The thumb's last segment needs a bone that carries its touch sensor and rubber. Origin is the hinge axis, y toward the pad, z to the tip.

- Hinge: a bronze bush, 3.97 mm across and 8.4 mm long, is bonded in. It turns in a fork 8.6 mm wide.
- Link: its 2.02 mm stud is pressed in at y = 5, z = 3.3. The link's inner face lies 3.4 mm from the middle plane, on the side of negative x, and needs 0.1 mm of air. Its eye round the stud is 3.7 mm across.
- Sensor: a film 5.5 mm wide, 20 mm long and 0.2 mm thick, least bend radius 5 mm. The 4 mm at its hinge end are stiff and need a flat.
- Pad: the pinching face is centred at y = 2.0, z = 33.0, and faces 55° from y toward the tip. Keep 2 mm of rubber between it and the film, which must lie under it.

The tip can see 49 N from the pad side. 1,000 a year.

The sensor sets the shape. It starts on a flat and must end under a face turned by 55°, so the core's front is straight at y = 2 and then curves through 55° on a 6 mm radius. That is above the film's limit of 5 mm, and puts the film 2 mm under the pinching face.

Behind it the core is a plain blade, 4 mm thick and 8 mm wide. 49 N at its very end, 22 mm from the blade's root, gives 49 × 22 / 21.3 = 51 MPa, so 7075 has plenty in hand.

I mill the whole outline and both bores in one set-up, which keeps hinge, stud and nose true to each other. A second set-up cuts a 0.7 mm rebate beside the stud, for the link.

The hinge boss has 3.5 mm radius round a 4.0 mm bore. At 8 mm the core is narrower than the bush, which rubs on the fork in its place.

CAD program (FreeCAD, mm):

```python
"""Thumb core."""

import math
import FreeCAD as App
import Part
from FreeCAD import Vector

THUMB_CRANK = (5, 3.3)
PIN_BUSH_D = 4
LINK_PIN_D = 2
THUMB_LINK_X = (7.1, 3.4)
CORE_R = 3.5
LUG_R = 2
SENSOR_LEGS = (13.9, 0.5)
NOSE_R = 6
NOSE_BEND = 55
THUMB_NOSE = (-4, 27.2, 0)
THUMB_CORE_HALF, THUMB_BLADE_Y, THUMB_BLADE_Z = 4, (-2, 2), (10, 31)
THUMB_REBATE = (0.1 - THUMB_LINK_X[1], 2.9)  # floor x and wall y of the link's room beside the crank


def belt(wheels):
    """The outline of a belt laid anticlockwise round wheels (y, z, r); r = 0 is a corner, and a negative r bends it inward."""
    def rim(wheel, angle):
        y, z, r = wheel
        return Vector(0, y + r * math.cos(angle), z + r * math.sin(angle))

    spans = []
    for start, end in zip(wheels, wheels[1:] + wheels[:1]):
        dy, dz = end[0] - start[0], end[1] - start[1]
        out = math.atan2(dz, dy) - math.acos((start[2] - end[2]) / math.hypot(dy, dz))
        spans.append((start, end, out))
    edges = []
    for (start, wheel, out), (_, _, leave) in zip(spans, spans[1:] + spans[:1]):
        a, b, c = rim(start, out), rim(wheel, out), rim(wheel, leave)
        edges.append(Part.LineSegment(a, b).toShape())
        if (c - b).Length > 1e-6:
            sweep = (leave - out) % (2 * math.pi)
            if wheel[2] < 0:
                sweep -= 2 * math.pi
            edges.append(Part.Arc(b, rim(wheel, out + sweep / 2), c).toShape())
    return Part.Face(Part.Wire(edges))


def block(x, y, z):
    """A box between two values on each axis."""
    return Part.makeBox(x[1] - x[0], y[1] - y[0], z[1] - z[0], Vector(x[0], y[0], z[0]))


def flexed(point, angle):
    """A point (y, z) turned toward the pads."""
    cos, sin = math.cos(math.radians(angle)), math.sin(math.radians(angle))
    return point[0] * cos + point[1] * sin, point[1] * cos - point[0] * sin


def on_nose(nose, y, z, bent=False):
    """A point (y, z) of a tip, from the centre of its nose: along the slope up to it, or along the face beyond the bend."""
    y, z = flexed((y, z), nose[2] - NOSE_BEND * bent)
    return nose[0] + y, nose[1] + z


def core_outline(crank, blade_y, blade_z, nose):
    y, z = on_nose(nose, NOSE_R, 0)
    foot = [(blade_y[1], z - (y - blade_y[1]) / math.tan(math.radians(nose[2])), 0)] if nose[2] else []
    return belt([(0, 0, CORE_R), (*crank, LUG_R), (blade_y[1] + 3, blade_z[0], -3), *foot, (*nose[:2], NOSE_R), (*on_nose(nose, NOSE_R, SENSOR_LEGS[1], bent=True), 0),
                 (blade_y[0] + 1.5, blade_z[1] - 1.5, 1.5), (blade_y[0] - 3, blade_z[0] / 2, -3)])


def cross_hole(d, y, z):
    """A pin's hole along x, through the whole width."""
    return Part.makeCylinder(d / 2, 2 * THUMB_CORE_HALF, Vector(-THUMB_CORE_HALF, y, z), Vector(1, 0, 0))


outline = core_outline(THUMB_CRANK, THUMB_BLADE_Y, THUMB_BLADE_Z, THUMB_NOSE)
core = outline.translated(Vector(-THUMB_CORE_HALF, 0, 0)).extrude(Vector(2 * THUMB_CORE_HALF, 0, 0))
core = core.cut(block((-THUMB_CORE_HALF, THUMB_REBATE[0]), (THUMB_REBATE[1], 10), (-CORE_R, THUMB_BLADE_Z[0])))
core = core.cut(cross_hole(PIN_BUSH_D, 0, 0))
core = core.cut(cross_hole(LINK_PIN_D, *THUMB_CRANK))

result = core
Part.show(result)
```
